The foot carries a six-axis arm on a steel deck. Its underside is z = 0.

Below: a flat ring seat, Ø144 to Ø202, sunk 1 into the deck, which stands 1 higher inside and outside it; four M10 threads on Ø170 at 45°, 135°, 225° and 315°; two Ø8 dowels on Ø170 at 90° and 270°, standing 8 high.

Above: the first joint's fixed spigot, Ø131.95 and 15 long, enters from the top. It has ten radial M5 threads at z 86.5, every 36° and starting 18° from its key pin. The Ø5 pin points to 180°. A housing of Ø146 turns above z 94. An elastic band, 14 wide, will cover the screws on a Ø143 seat.

Side: the supply socket screws in at 180°, z 28, with an M20 × 1.5 thread 10 long. Its leads run up the middle.

The arm puts up to 450 N·m on the foot, both as bending and as twist. Shop dust, some splashes. 200 a year.

A hollow, flared body with a thick base suits a sand casting in A356. 200 a year pay for a pattern, and only seats, holes and the base's lower edges are machined.

The base is Ø200 and the collar Ø146. Bending over one screw and its opposite loads an M10 with 450 / 0.17 = 2.6 kN. The screws stand close under the flare, so four scallops give the heads and a key their room. Counterbores of 17.5 lead down to seats at z 14, and about 5 mm of wall stays between them and the hollow. Round ones would leave a lip of only 1.5 to 2.2 mm outside them, and a sand casting can be off by 1. So each counterbore runs out through the rim as a slot 17.5 wide, with its floor at z 14.

One dowel enters a round hole and the other a slot 11 long, so the casting needn't match their spacing exactly.

Left as cast, the hollow and rim would clear the edges of the sunk seat by only 0.6 and 1 mm a side. A sand casting can be off by that much, and the foot would then ride on the deck instead of its seat. So its lowest 2 mm are turned, to Ø148 inside and Ø199 outside, which leaves 2 and 1.5 mm a side.

The top is at 93.5, which leaves 0.5 to the turning housing. Its bore is Ø132, with ten countersunk holes and one slot for the key pin. Twist gives each M5 450 / 0.066 / 10 = 680 N. At the socket the spot-faced wall leaves about 19 mm for the thread.

CAD program (CadQuery, mm):

```python
"""Foot."""

import math
import cadquery as cq

CLEAR = {2: 2.4, 2.5: 2.9, 3: 3.4, 4: 4.5, 5: 5.5, 6: 6.6, 8: 9, 10: 11}
SUNK_HEAD, SUNK_BELOW = 2.24, 0.3  # ISO 10642 head over d, and how far it lies under the face
PLAY = 0.05
CLOSE = 0.015
LEAD_IN = 0.5
CAST_STOCK = 2
ARM_SEAT_DEPTH = 1
GAP = 0.5  # between the foot and the housing that turns above it
BAND_SEAT = 1.5
SEAM_SCREWS = 10
SEAM_ANGLES = [360 / SEAM_SCREWS * (k + 0.5) for k in range(SEAM_SCREWS)]
LARGE_D, LARGE_BORE, LARGE_DEPTH, LARGE_BAND, LARGE_SCREW = 146, 132, 15, 14, 5
HOUSING_FRONT = 86
SHOULDER_H = 179
FOOT_D, FOOT_H, FOOT_STEP = 200, SHOULDER_H + ARM_SEAT_DEPTH - HOUSING_FRONT - GAP, 35
FOOT_BOLT_R, FOOT_BOLT_ANGLES, FOOT_SEAT = 85, (45, 135, 225, 315), 14
SCALLOP_R, SCALLOP_BACK, SCALLOP_FLARE, SCALLOP_BLEND, SCALLOP_ROOT = 74.5, 24, 55, 10, 2  # at each bolt: its back wall's radius and angle, and how its sides open
FOOT_DOWEL, FOOT_SLOT_L = 8, 11  # one dowel enters a hole, the other a slot
SOCKET_Z, SOCKET_X, SOCKET_THREAD, SOCKET_FACE = 28, -88, 20, 28


def polar(r, angle):
    return (r * math.cos(math.radians(angle)), r * math.sin(math.radians(angle)))


def cut_around(body, tool, angles):
    """Cuts the tool from the body at each angle about the z axis."""
    for angle in angles:
        body = body.cut(tool.rotate((0, 0, 0), (0, 0, 1), angle))
    return body


def foot_body(under, over):
    """The foot as cast, with stock under and over it."""
    r, top, core = LARGE_D / 2, FOOT_H + over, LARGE_BORE / 2 - CAST_STOCK
    step, waist = FOOT_D / 2 - 4, FOOT_H - LARGE_BAND - 6
    body = (
        cq.Workplane("XZ")
        .polyline([
            (r, waist), (r - 0.5, top), (core, top), (core, waist - 6), (core + 4, FOOT_STEP), (core + 9, -under),
            (FOOT_D / 2, -under), (FOOT_D / 2 - 0.3, 10), (step, 13), (step - 0.8, FOOT_STEP),
        ])
        .spline([(r + 7, waist - 20), (r, waist)], tangents=[(-1, 1), (-0.03, 1)], includeCurrent=True)
        .close()
        .revolve(360, (0, 0, 0), (0, 1, 0))
    )

    x, y = polar(SCALLOP_R, SCALLOP_BACK / 2)
    flare_x, flare_y = polar(FOOT_D / 4, SCALLOP_FLARE)
    mouth_x, mouth_y = x + flare_x, y + flare_y
    profile = (
        cq.Sketch()
        .segment((x, -y), (mouth_x, -mouth_y))
        .segment((mouth_x, mouth_y))
        .segment((x, y))
        .arc((x, y), (SCALLOP_R, 0.0), (x, -y))
        .assemble()
        .vertices("<X")
        .fillet(SCALLOP_BLEND)
        .reset()
    )
    scallop = cq.Workplane("XY", origin=(0, 0, FOOT_STEP)).placeSketch(profile).extrude(waist - FOOT_STEP, taper=-2)
    body = cut_around(body, scallop, FOOT_BOLT_ANGLES)

    def inside_rim(edge):
        middle = edge.positionAt(0.5)
        return math.hypot(middle.x, middle.y) < step - 2

    return (
        body.faces("|Z")
        .filter(lambda face: abs(face.Center().z - FOOT_STEP) < 0.1)
        .edges()
        .filter(inside_rim)
        .fillet(SCALLOP_ROOT)
    )


FOOT_DOWEL_DEPTH, FOOT_CBORE = 10, 17.5
FOOT_TURNED, FOOT_TURNED_H = (148, 199), 2  # inside and outside, turned clear of the sunk seat's edges

foot = foot_body(CAST_STOCK, CAST_STOCK).intersect(
    cq.Workplane("XY").box(2 * FOOT_D, 2 * FOOT_D, FOOT_H, centered=(True, True, False))
)
foot = foot.cut(cq.Workplane("XY").circle(FOOT_TURNED[0] / 2).extrude(FOOT_TURNED_H))
foot = foot.cut(cq.Workplane("XY").circle(FOOT_D).circle(FOOT_TURNED[1] / 2).extrude(FOOT_TURNED_H))

# Bore, band seat, key slot and screw holes of the collar
bore_r, seat_r = LARGE_BORE / 2, LARGE_D / 2 - BAND_SEAT
section = cq.Plane(origin=(0, 0, FOOT_H), xDir=(-1, 0, 0), normal=(0, 1, 0))
bore = (
    cq.Workplane(section)
    .polyline([(0, 0), (bore_r + LEAD_IN, 0), (bore_r, -LEAD_IN), (bore_r, -LARGE_DEPTH), (0, -LARGE_DEPTH)])
    .close()
    .revolve(360, (0, 0, 0), (0, 1, 0))
)
band = (
    cq.Workplane(section)
    .polyline([(seat_r, -LARGE_BAND), (LARGE_D / 2 + 10, -LARGE_BAND), (LARGE_D / 2 + 10, 0), (seat_r, 0)])
    .close()
    .revolve(360, (0, 0, 0), (0, 1, 0))
)
foot = foot.cut(bore).cut(band)

hole_r = CLEAR[LARGE_SCREW] / 2
sink_r = (SUNK_HEAD * LARGE_SCREW + 2 * SUNK_BELOW) / 2  # a countersink's radius on its face
seam_screw = (
    cq.Workplane("XZ", origin=(0, 0, FOOT_H - LARGE_BAND / 2))
    .polyline([(bore_r - 1, 0), (bore_r - 1, hole_r), (seat_r - sink_r + hole_r, hole_r), (seat_r, sink_r), (seat_r, 0)])
    .close()
    .revolve(360, (0, 0, 0), (1, 0, 0))
)
foot = cut_around(foot, seam_screw, SEAM_ANGLES)

key_slot_depth = (LARGE_BAND + LARGE_SCREW) / 2 + 0.5
foot = foot.cut(
    cq.Workplane("XY", origin=(-seat_r, 0, FOOT_H - key_slot_depth))
    .box(seat_r - bore_r + 1, LARGE_SCREW + PLAY, key_slot_depth, centered=(False, True, False))
)

# each counterbore runs out through the rim, where only a thin lip would stay
counterbore = (
    cq.Workplane("XY", origin=(FOOT_BOLT_R + FOOT_CBORE / 2, 0, FOOT_SEAT))
    .slot2D(2 * FOOT_CBORE, FOOT_CBORE)
    .extrude(FOOT_STEP + SCALLOP_ROOT - FOOT_SEAT)
)
foot = cut_around(foot, counterbore, FOOT_BOLT_ANGLES)
foot = foot.cut(
    cq.Workplane("XY")
    .pushPoints([polar(FOOT_BOLT_R, angle) for angle in FOOT_BOLT_ANGLES])
    .circle(CLEAR[10] / 2)
    .extrude(FOOT_SEAT)
)
foot = foot.cut(cq.Workplane("XY", origin=(0, FOOT_BOLT_R, 0)).circle(FOOT_DOWEL / 2).extrude(FOOT_DOWEL_DEPTH))
foot = foot.cut(
    cq.Workplane("XY", origin=(0, -FOOT_BOLT_R, 0))
    .slot2D(FOOT_SLOT_L, FOOT_DOWEL + CLOSE, 90)
    .extrude(FOOT_DOWEL_DEPTH)
)

foot = foot.cut(
    cq.Workplane("YZ", origin=(-FOOT_D, 0, SOCKET_Z)).circle(SOCKET_FACE / 2).extrude(SOCKET_X + FOOT_D)
)
foot = foot.cut(
    cq.Workplane("YZ", origin=(SOCKET_X, 0, SOCKET_Z)).circle(SOCKET_THREAD / 2).extrude(-LARGE_BORE / 2 + 6 - SOCKET_X)
)

result = foot
```
